Please design the base and back panel of a 23 kg benchtop reader, 300 a year. Millimetres; x right, y back from its centre, z up from the bench. Its underside lies at z 25, its back at y 208.5.

- M6 foot studs: x ±152, y −150, 85, 170. Chamber legs tapped M6 stand over the front four.
- Back, as (x, z): supply (20, 250), M3 at 117×77; fan (90, 150), M4 at 50×50; snap-in C14 inlet for 1.5 sheet (160, 85), cut-out 27.5×47.5; RS-232 socket (45, 49), 31×12.6.
- Controller on M3 points, z 41: x −169, −45, 79, y 122, 200.
- Rear housing, M4 screws: back (±199, 70 and 290); below, x ±187, y 30.
- Resin fascia, M4 inserts, 0.8 adrift at worst: front (±130, 52) at y −187; sides y −20, z 37 at x ±200.
- Two earth points; cooling air.

One sheet can be both floor and back panel, so I bend it from 1.5 mm DC01 steel, laser cut and zinc plated. The inlet's snaps set the 1.5 mm. Every bend has the same 1.5 mm inside radius, and 5 mm notches keep the corner bends apart.

The reader weighs 23 × 9.81 = 226 N. At the front four feet the stud passes through a 6.6 mm hole into the leg, so the sheet is clamped there and the leg's load goes straight down. The rear two feet have no leg above and screw into press nuts.

The sides turn up 20 mm and the front 37 mm, which stiffens the floor and gives the fascia its screw points. Holes of 5.7 mm let those M4 screws shift 0.85 mm each way.

Above z 50 the panel widens from 390 to 412 mm, to leave metal outside the housing's press nuts. Air passes through 4 × 40 mm slots: seven at the fan, twelve elsewhere in the panel, sixteen in the floor.

The part in build123d (millimetres):

```python
"""Base pan."""

from build123d import *

UP, DOWN, FRONT, BACK, LEFT, RIGHT = (0, 0, 1), (0, 0, -1), (0, -1, 0), (0, 1, 0), (-1, 0, 0), (1, 0, 0)
SIDES = (-1, 1)
CUT = Mode.SUBTRACT
CLEAR = {2.5: 2.9, 3: 3.4, 4: 4.5, 6: 6.6}


def at(x, y, z, way=UP, across=None):
    """A place whose z axis points the given way: for a screw, the way its head looks."""
    return Location(Plane((x, y, z), x_dir=across, z_dir=way))


def grid(dx, dy, z=0):
    return [Pos(sx * dx / 2, sy * dy / 2, z) for sx in SIDES for sy in SIDES]


def within(frames, places):
    return [f * p for f in frames for p in places]


def sunk(places, depth):
    return [p * Pos(0, 0, -depth) for p in places]


HALF = 210
BOTTOM = 23.5
SHEET, PAN_Z, PAN_X, PAN_FRONT, PAN_RIM, PAN_LIP = 1.5, 25, 200, -187, 45, 62
PANEL_Y = HALF - SHEET
PANEL_X = 206
PANEL_TOP = 326
FOOT_X = 152
FOOT_Y = (-150, 85, 170)
FEET = [at(s * FOOT_X, y, PAN_Z, DOWN) for y in FOOT_Y for s in SIDES]
HOOD_REAR = [at(s * 199, HALF, z, BACK) for s in SIDES for z in (70, 290)]
HOOD_UNDER = [at(s * 187, 30, BOTTOM, DOWN) for s in SIDES]
SUPPLY = at(20, PANEL_Y - SHEET, 250, FRONT, RIGHT)  # on the panel's inner face
SUPPLY_HOLES = (117, 77)
SUPPLY_SCREWS = [SUPPLY * p * Rot(180, 0, 0) for p in grid(*SUPPLY_HOLES, -SHEET)]
INLET, INLET_CUT = at(160, PANEL_Y, 85, BACK, LEFT), (27.5, 47.5)  # IEC 60320 C14 with fuse and switch
FAN = at(90, PANEL_Y - SHEET, 150, FRONT, RIGHT)
FAN_HOLES = 50
FAN_SCREWS = [FAN * p * Rot(180, 0, 0) for p in grid(FAN_HOLES, FAN_HOLES, -SHEET)]
EARTHS = [Pos(120, 150, PAN_Z), Pos(105, 170, PAN_Z)]
VENT_W, VENT_PITCH, VENT_L = 4, 8, 40
PCB_T, MAIN_SIZE, MAIN_LIFT, SERIAL_X = 1.6, (260, 90), 16, 90
MAIN_BOARD = Pos(-45, PANEL_Y - 2.5 - MAIN_SIZE[1] / 2, PAN_Z + MAIN_LIFT)
MAIN_HOLES = [Pos(x, s * 39, 0) for x in (-124, 0, 124) for s in SIDES]
SERIAL_H = 12.6
SERIAL = MAIN_BOARD * at(SERIAL_X, MAIN_SIZE[1] / 2, PCB_T + SERIAL_H / 2, BACK, LEFT)
CHIN_SCREWS = [at(s * 130, PAN_FRONT + SHEET, 52, BACK) for s in SIDES]
FLANK_SCREWS = [at(s * (PAN_X - SHEET), -20, 37, (-s, 0, 0)) for s in SIDES]
FLOAT_D = 5.7  # lets the fascia's M4 screws follow inserts that lie up to 0.8 adrift


def block(x0, x1, y0, y1, z0, z1, mode=Mode.ADD):
    with Locations(((x0 + x1) / 2, (y0 + y1) / 2, (z0 + z1) / 2)):
        Box(abs(x1 - x0), abs(y1 - y0), abs(z1 - z0), mode=mode)


def rod(places, d, low, high, mode=Mode.ADD):
    with Locations(*[p * Pos(0, 0, (low + high) / 2) for p in places]):
        Cylinder(d / 2, high - low, mode=mode)


def drill(places, d, depth):
    rod(places, d, -depth, 0, CUT)


def slab(place, w, h, radius, low, high):
    with BuildPart() as part:
        with BuildSketch(Plane(place).offset(low)):
            RectangleRounded(w, h, radius)
        extrude(amount=high - low)
    return part.part


def bent(t, plane, start, end, *points):
    """Sheet along a centre line, bent to an inside radius of one thickness."""
    with BuildPart() as part:
        with BuildSketch(plane.offset(start)):
            with BuildLine():
                FilletPolyline(*points, radius=1.5 * t)
            trace(line_width=t)
        extrude(amount=end - start, dir=plane.z_dir)
    return part.part


ACROSS_Y = Plane((0, 0, 0), x_dir=RIGHT, z_dir=FRONT)  # sections in x and z


def vents(place, count, length=VENT_L):
    return [slab(place * Pos((k - (count - 1) / 2) * VENT_PITCH, 0, 0), VENT_W, length, VENT_W / 2 - 0.1, -5, 5) for k in range(count)]


t, mid = SHEET, PAN_Z + SHEET / 2
with BuildPart() as pan:
    add(bent(t, Plane.YZ, 5 - PAN_X, PAN_X - 5, (PAN_FRONT + t / 2, PAN_LIP), (PAN_FRONT + t / 2, mid), (PANEL_Y - t / 2, mid), (PANEL_Y - t / 2, PANEL_TOP)))
    add(bent(t, ACROSS_Y, 5 - PANEL_Y, -PAN_FRONT - 5, (t / 2 - PAN_X, PAN_RIM), (t / 2 - PAN_X, mid), (PAN_X - t / 2, mid), (PAN_X - t / 2, PAN_RIM)))
    block(-PANEL_X, PANEL_X, PANEL_Y - t, PANEL_Y, PAN_RIM + 5, PANEL_TOP)
    drill(FEET[:4], CLEAR[6], t)
    drill(FEET[4:], 8.7, t)  # press nuts M6
    drill(sunk(HOOD_REAR + HOOD_UNDER, t), 5.4, t)  # press nuts M4
    drill(sunk(within([MAIN_BOARD], MAIN_HOLES), MAIN_LIFT - t), 4.2, t)
    drill(SUPPLY_SCREWS, CLEAR[3], t)
    drill(FAN_SCREWS, CLEAR[4], t)
    drill(CHIN_SCREWS + FLANK_SCREWS, FLOAT_D, t)
    rod(EARTHS, 4, 0, t, CUT)
    add([slab(INLET, *INLET_CUT, 2, -t, 0), slab(SERIAL, 32, 13, 2, -5, 5)], mode=CUT)
    add(vents(FAN, 7) + vents(at(-100, PANEL_Y, 110, BACK, RIGHT), 12) + vents(Pos(0, -140, PAN_Z), 16), mode=CUT)

result = pan.part
```
